- Free-running, unsteered front wheel of a 600 g robot car. The car turns by skidding its front wheels sideways, so the tread must slide easily.
- Axle: a plain M4 screw standing out from a bracket. Measured from the bracket's face, a clamping nut fills the first 3.2 mm and a lock nut begins at 22.6 mm. The wheel runs between them with a little end play.
- Axle height above the floor: 22 to 26 mm, so that sensors at the nose can read the floor.
- A side plate's edge lies 37 mm behind the axle.
- Load: 1.5 N of weight, and 5 N sideways at the tread when knocked.
- 2,000 a year, indoors, no lubrication.

PP slides well on a floor and on a steel screw, so tread, hub and bearing can be one moulding. At 2,000 a year a simple two-part mould is reasonable.

The wheel is 48 mm across, which puts the axle at 24 mm. The tread is crowned, falling to 45 mm at its edges. The mould parts at the crown, so the curve itself gives both halves their draft.

The hub is 19 mm long, which leaves 0.4 mm of end play. A knock of 5 N × 24 mm then loads the hub's ends with about 6 N. The bore is 4.3 mm in the middle and widens slightly outward, as each mould half carries its own pin.

A 2 mm web and three 1.5 mm ribs join hub and rim. A ring-shaped core thins the hub to walls of about 2 mm. The rim is still 4.6 mm thick under the crown, where it may sink. Wear on the screw's thread needs a test.

CAD program (CadQuery, mm):

```python
"""Front wheel."""

import math
import cadquery as cq

DRAFT = 0.6
SLOPE = math.tan(math.radians(DRAFT))
FRONT_D, FRONT_W, FRONT_FACE_D = 48, 20, 45
FRONT_RIM_D = 39
FRONT_EDGE, FRONT_RIB_ROOT = 0.6, 0.5
FRONT_HUB_D, FRONT_BORE = 15, 4.3
FRONT_HUB = {-1: -8.2, 1: 10.8}  # its inner and outer end, from the middle of the tread
HUB_CORE_D, HUB_CORE_W = 10, 1.8  # a ring that cores out the hub from the inner side
FRONT_WEB, FRONT_RIB, FRONT_RIB_W, FRONT_RIBS = 2, 1.5, 11, 3

side, web, rib_top = FRONT_W / 2, FRONT_WEB / 2, FRONT_RIB_W / 2
rim_r, hub_r, bore_r, lean = FRONT_RIM_D / 2, FRONT_HUB_D / 2, FRONT_BORE / 2, FRONT_HUB[1] * SLOPE
core_r, core_top = HUB_CORE_D / 2, FRONT_HUB[1] - FRONT_WEB
core_root = HUB_CORE_W / 2
core_tip = core_root - (core_top - FRONT_HUB[-1]) * SLOPE

outline = (
    cq.Workplane("XZ")
    .moveTo(FRONT_FACE_D / 2, -side)
    .threePointArc((FRONT_D / 2, 0), (FRONT_FACE_D / 2, side))  # crowned tread
    .lineTo(rim_r, side)
    .lineTo(rim_r - lean, web)
    .lineTo(hub_r + lean, web)
    .lineTo(hub_r, FRONT_HUB[1])
    .lineTo(bore_r + lean, FRONT_HUB[1])
    .lineTo(bore_r, 0)  # the bore runs on the M4 axle screw
    .lineTo(bore_r + lean, FRONT_HUB[-1])
    .lineTo(core_r - core_root, FRONT_HUB[-1])
    .lineTo(core_r - core_tip, core_top)
    .lineTo(core_r + core_tip, core_top)
    .lineTo(core_r + core_root, FRONT_HUB[-1])
    .lineTo(hub_r, FRONT_HUB[-1])
    .lineTo(hub_r + lean, -web)
    .lineTo(rim_r - lean, -web)
    .lineTo(rim_r, -side)
    .close()
)
section = cq.Face.makeFromWires(outline.val())
section = section.fillet2D(
    FRONT_EDGE,
    [v for v in section.Vertices() if v.X > hub_r - 0.1 or (v.X > bore_r + 1 and v.Z > 0)],
)
wheel = cq.Workplane("XZ").newObject([section]).revolve(360, (0, 0, 0), (0, 1, 0))

root = FRONT_RIB / 2 + rib_top * SLOPE
rib = (
    cq.Workplane("YZ", origin=(hub_r - 1, 0, 0))
    .polyline([
        (-root, 0), (-FRONT_RIB / 2, -rib_top), (FRONT_RIB / 2, -rib_top),
        (root, 0), (FRONT_RIB / 2, rib_top), (-FRONT_RIB / 2, rib_top),
    ])
    .close()
    .extrude(rim_r - hub_r + 2)
)
for k in range(FRONT_RIBS):
    wheel = wheel.union(rib.rotate((0, 0, 0), (0, 0, 1), 360 / FRONT_RIBS * k))

flanks = wheel.faces("%PLANE").filter(lambda face: abs(face.normalAt().z) < 0.1)
result = (
    flanks.edges()
    .filter(lambda edge: abs(abs(edge.Center().z) - rib_top) > 0.01)
    .fillet(FRONT_RIB_ROOT)
)
```
